Design the rigid core of a small trailing wheel for a robot mower.

- It turns on a fixed steel pin, 5.95 mm across, without lubrication, among wet grass and grit.
- The fork's cheeks stand 33.8 mm apart and guide it endwise.
- A soft tyre is moulded onto it afterwards. The finished tyre is 76 mm across and 30 mm wide, and should be at least 6 mm thick.
- Speed is about 93 rpm at 0.37 m/s.
- The worst load is 90 N upward, when the mower drops off an edge.
- 60,000 are needed a year.

PP is chosen because it runs on a wet steel pin without rust or swelling and takes knocks. Over the whole hub, 90 N on the pin is only 90 / (5.95 x 33) = 0.46 MPa. The bore carries mostly near its middle, though, so wear there is to be tested.

The core is injection moulded, parted at mid-width, and everything tapers away from that plane. The bore is 6.26 mm in the middle and opens toward both ends. That gives 0.3 mm of play, so finer grit does not lock it. When the wheel lies against one cheek, grains up to 0.6 mm can enter at the other end and wedge, so this is to be tested too.

The hub is 33.2 mm long, 0.3 mm short of the cheeks on each side, and keeps the tyre off them. A 3 mm web joins it to a rim 30 mm wide, 62 mm across at its edges and 62.6 mm in the middle, which leaves 6.7 mm there for the tyre. A ring about halfway out stiffens the web on both faces. The rim is slightly crowned for draft.

The model, in build123d:

```python
"""Caster wheel."""

from build123d import *

CASTER_W = 32
CASTER_RIM_R = 31
LINK_LONG = 32.8
PIN_HOLE = 6.2


def turned(section, at=(0, 0)):
    """A solid of revolution about an upright axis, from its section (radius, z)."""
    return Pos(*at) * Solid.revolve(Face(Wire.make_polygon([(r, 0, z) for r, z in section])), 360, Axis.Z)


half, hub, r = CASTER_W / 2 - 1, LINK_LONG / 2 + 0.2, CASTER_RIM_R
side = [(PIN_HOLE / 2 + 0.19, hub - 0.4), (PIN_HOLE / 2 + 0.55, hub), (6.3, hub), (6.5, 1.5), (18, 1.5), (18.15, half - 2), (20, half - 2), (20.15, 1.5), (r - 3, 1.5), (r - 2.8, half), (r, half)]
with BuildPart() as wheel:
    add(turned([*side, (r + 0.3, 0), *((radius, -z) for radius, z in reversed(side)), (PIN_HOLE / 2 + 0.03, 0)]))

result = wheel.part
```
